We need a post for the pin that the server's cover latch pulls on. It stands between two pairs of fans. Measure x from the server's middle, y forward from its rear edge and z up from the floor's underside.

The pin has a 3 mm stem at x 0, y 561, and its shoulder seats at z 80. The latch housing hangs down to z 80.2. The latch loads the pin along y, either way, with up to 100 N at z 82.

The floor is 1 mm sheet with its top at z 1. It has 3.1 mm holes at (0, 574), (0, 590), (±8.5, 534) and (±8.5, 558). Fan brackets begin at x ±15.5, the mainboard ends at y 518.5, and cables cross beyond y 600. The air is dry and warm. We build 30,000 a year.

The hard part is 100 N acting 81 mm above the floor. A plain 1 mm upright 26 mm wide would see 8,100 / 4.3, about 1,900 MPa, at its bend and fold over.

So the post is a channel, stamped and folded from 1 mm galvanised steel. A web faces forward, and two wings run 28 mm deep along the load. At z 22 the channel sees 100 × 60 × 18.5 / 7,060 = 16 MPa. Above the wings the web carries the push alone: at z 77 that is 100 × 5 / 4.3 = 116 MPa.

The feet spread the overturning load. The web's foot runs forward to y 596, and the wings' feet turn inward from y 528 to 564, which covers all six floor holes. Rivets suit these holes and need no access from above later.

The post is 30 mm wide, which leaves 0.5 mm to each fan bracket. Its top folds back over the wings at z 80 and has a 3.1 mm hole for the pin's stem. The top also has two 3.5 mm holes and a small notch in its rear edge.

The part in FreeCAD (millimetres):

```python
"""Latch post."""

import math

import FreeCAD as App
import Part
from FreeCAD import Vector

SIDES = (-1, 1)
T = 1
RIVET_HOLE = 3.1
POST_X, POST_Y, POST_TOP, POST_PIN = 15, (540, 568), 80, (0, 561)
POST_FEET = (528, 564)

x, y = POST_X, POST_Y[1]
r = 2 * T  # outside of a bend; the inside is T


def profile(corners):
    """Face inside square corners, each a point and its bend radius."""
    bends = []
    for i, (p, radius) in enumerate(corners):
        u = (corners[i - 1][0] - p).normalize()
        v = (corners[(i + 1) % len(corners)][0] - p).normalize()
        middle = p + (u + v) * (radius * (1 - math.sqrt(0.5)))
        bends.append((p + u * radius, middle, p + v * radius))

    edges = []
    for i, (start, middle, end) in enumerate(bends):
        edges.append(Part.LineSegment(bends[i - 1][2], start).toShape())
        if corners[i][1]:
            edges.append(Part.Arc(start, middle, end).toShape())
    return Part.Face(Part.Wire(edges))


walls = profile(
    [
        (Vector(-x, POST_Y[0], T + 3), 0),
        (Vector(-x, y, T + 3), r),
        (Vector(x, y, T + 3), r),
        (Vector(x, POST_Y[0], T + 3), 0),
        (Vector(x - T, POST_Y[0], T + 3), 0),
        (Vector(x - T, y - T, T + 3), T),
        (Vector(-x + T, y - T, T + 3), T),
        (Vector(-x + T, POST_Y[0], T + 3), 0),
    ]
).extrude(Vector(0, 0, POST_TOP - 3 - (T + 3)))

# front foot, web and top in one strip
width = 2 * x - T - 3
back = profile(
    [
        (Vector(-width / 2, 596, T), 0),
        (Vector(-width / 2, y - T, T), r),
        (Vector(-width / 2, y - T, POST_TOP - T), T),
        (Vector(-width / 2, POST_Y[0], POST_TOP - T), 0),
        (Vector(-width / 2, POST_Y[0], POST_TOP), 0),
        (Vector(-width / 2, y, POST_TOP), r),
        (Vector(-width / 2, y, 2 * T), T),
        (Vector(-width / 2, 596, 2 * T), 0),
    ]
).extrude(Vector(width, 0, 0))

# the wings' feet take the latch's push
wing = profile(
    [
        (Vector(x, POST_FEET[0], 22), 0),
        (Vector(x, POST_FEET[0], T), r),
        (Vector(3.5, POST_FEET[0], T), 0),
        (Vector(3.5, POST_FEET[0], 2 * T), 0),
        (Vector(x - T, POST_FEET[0], 2 * T), T),
        (Vector(x - T, POST_FEET[0], 22), 0),
    ]
).extrude(Vector(0, POST_FEET[1] - POST_FEET[0], 0))

top = Part.makeBox(
    2 * POST_X,
    POST_Y[1] - 4 - POST_Y[0],
    T,
    Vector(-POST_X, POST_Y[0], POST_TOP - T),
)
notch = Part.makeBox(7, 4, T, Vector(-3.5, POST_Y[0], POST_TOP - T))

pin_hole = Part.makeCylinder(RIVET_HOLE / 2, 3, Vector(*POST_PIN, POST_TOP - 3))
top_holes = [
    Part.makeCylinder(3.5 / 2, 3, Vector(s * 9, POST_Y[0] + 10, POST_TOP - 3))
    for s in SIDES
]
foot_holes = [
    Part.makeCylinder(RIVET_HOLE / 2, 3, Vector(*point, 0))
    for point in [(0, 574), (0, 590)]
    + [(s * 8.5, y) for s in SIDES for y in (POST_FEET[0] + 6, POST_FEET[1] - 6)]
]

post = walls.multiFuse(
    [back, wing, wing.mirror(Vector(0, 0, 0), Vector(1, 0, 0)), top]
)
for tool in [notch, pin_hole] + top_holes + foot_holes:
    post = post.cut(tool)

result = post.removeSplitter()
Part.show(result)
```
